A server's two cooling fans must each come out upward, by hand, once the cover is off. Design what holds one fan on the fan wall; we need 6,000 a year.

The datum is the fan's axis and front face. The fan is 120 mm square and 25 mm deep, with holes on 105 mm, and weighs 0.2 kg. A wire guard goes on the front, held by the same 5 mm thread-forming screws.

The fan wall stands directly behind the fan. At its foot a shelf, 1 mm thick with its top 69 mm below the axis, has two slots of 20.4 x 1.4 mm, 40 mm either side and 0.5 mm before the front face. At its head a ledge lies 70 mm above the axis, with an M3 thread 32 mm back for a self-clinching captive thumbscrew (hole 5.6 mm). An upright lip closes the ledge 40 mm back. The next fan is 128 mm away. A 10 g shock puts 20 N on the fan.

To come out upward with one screw, the fan needs a foot that plugs in and a head that is clamped. I bend an L from 1 mm galvanised steel: a plate before the fan and a flange back over its top.

Two tongues, 20 mm wide, drop through the shelf's slots and reach 5 mm below the shelf's upper face. They hold the foot sideways, forward and back. The plate's edge stays 0.5 mm above the shelf, so the flange always seats on the ledge.

The flange runs 38 mm back. That gives the captive thumbscrew an edge and leaves 2 mm to the lip. Its free corners are rounded to 5 mm, because hands reach there.

An octagon 116 mm across opens the plate to the fan's full bore and leaves metal at the corners for the four 5.5 mm screw holes. The plate is 126 mm wide, 2 mm less than the fans' pitch. It is laser cut and bent, with no tool to pay for.

The model, in OpenSCAD:

```openscad
// Fan carrier. Two tongues stand in the fan wall's shelf; one thumbscrew holds the top.

$fn = 96;

TI = 1;
SIDES = [1, -1];
FERRULE = 5.6;
FAN_WALL = 250;
FAN_WALL_Z = [12, 152];
FAN_Z = 82;
FAN = 120;
FAN_DEPTH = 25;
FAN_HOLES = 105;
FAN_X = FAN_WALL - FAN_DEPTH;
GUIDE_X = 264;
TONGUE_Y = 40;

low = FAN_WALL_Z[0] - FAN_Z;
high = FAN_WALL_Z[1] - FAN_Z;
flange_end = FAN_X - GUIDE_X + 1;
thumb_z = FAN_X - (FAN_WALL + 7);

width = 126;
corner_r = 5;
eps = 0.01;

function arc(center, r, from, to, steps = $fn / 4) = [
    for (i = [0 : steps])
        let (a = from + (to - from) * i / steps)
            center + r * [cos(a), sin(a)]
];

// Bent sheet: inside radius of one thickness
module sheet() {
    bend = [high - TI, -TI];

    translate([-width / 2, 0, 0])
        rotate([90, 0, 90])
            linear_extrude(width)
                polygon(concat(
                    [[low + TI + 0.5, 0]],
                    arc(bend, TI, 90, 0),
                    [[high, flange_end], [high + TI, flange_end]],
                    arc(bend, 2 * TI, 0, 90),
                    [[low + TI + 0.5, TI]]
                ));
}

module flange_corner() {
    translate([width / 2 - corner_r, high + TI + eps, flange_end + corner_r])
        rotate([90, 0, 0])
            linear_extrude(TI + 2 * eps)
                difference() {
                    translate([0, -corner_r - eps])
                        square(corner_r + eps);
                    circle(corner_r);
                }
}

module tongues() {
    for (s = SIDES)
        translate([s * TONGUE_Y - 10, low - 1 - 3, 0])
            cube([20, 6, TI]);
}

// Air opening
module opening() {
    flat = FAN / 2 - 2;
    half_side = flat * tan(22.5);

    translate([0, 0, -eps])
        linear_extrude(TI + 2 * eps)
            polygon([
                [flat, -half_side],
                [flat, half_side],
                [half_side, flat],
                [-half_side, flat],
                [-flat, half_side],
                [-flat, -half_side],
                [-half_side, -flat],
                [half_side, -flat]
            ]);
}

// Fan screws
module fan_holes() {
    for (x = SIDES, y = SIDES)
        translate([x * FAN_HOLES / 2, y * FAN_HOLES / 2, -eps])
            cylinder(d = 5.5, h = TI + 2 * eps);
}

// Thumbscrew
module thumb_hole() {
    translate([0, high, thumb_z])
        rotate([90, 0, 0])
            cylinder(d = FERRULE, h = 8, center = true);
}

module carrier() {
    difference() {
        union() {
            sheet();
            tongues();
        }
        flange_corner();
        mirror([1, 0, 0]) flange_corner();
        opening();
        fan_holes();
        thumb_hole();
    }
}

carrier();
```
